An arm, 20 mm wide, carries a cable chain's end on a router's moving carriage and must be lifted off the carriage's top plate so that it passes over a fixed cover. The cover's upper face is 1 mm higher than the plate, and at least 1.5 mm of air is wanted between arm and cover. Two M4 screws go down through the arm into the plate, 4 and 16 mm from its rear edge. Sideways there are 20.5 mm between a motor mount and the plate's edge. The chain pulls with about 10 N; 800 a year.

Cover and air gap ask for at least 2.5 mm, and flat bar comes in 3, which leaves 2 mm of air. So this is a piece of 6061 flat bar, sawn and drilled in a jig, with no milling.

It is 20 wide, like the arm, and fits the 20.5 mm beside the motor mount. At 23 long it supports the arm from the plate's rear edge to 7 mm beyond the front screw, so a 10 N pull can't rock it. The two holes are 4.5 mm, and the arm's own screws clamp the piece.

The part in OpenSCAD (millimetres):

```openscad
// Bracket riser. It lies on the plate at z = 0, its front end at y = 0; the plate's rear edge is at y = RISER_L.

$fn = 96;

ARM_W = 20;  // the X chain's bracket
ARM_Y = 455;  // front end of arm and riser, measured like the screws from the machine's front
ARM_SCREW_YS = [462, 474];
RISER_H = 3;
RISER_L = 23;
CLEAR = 4.5;  // M4
eps = 0.01;

module bore(d, depth) {
    translate([0, 0, -depth - eps])
        cylinder(d = d, h = depth + 2 * eps);
}

module riser() {
    difference() {
        translate([-ARM_W / 2, 0, 0])
            cube([ARM_W, RISER_L, RISER_H]);
        for (y = ARM_SCREW_YS)
            translate([0, y - ARM_Y, RISER_H])
                bore(CLEAR, RISER_H);
    }
}

riser();
```
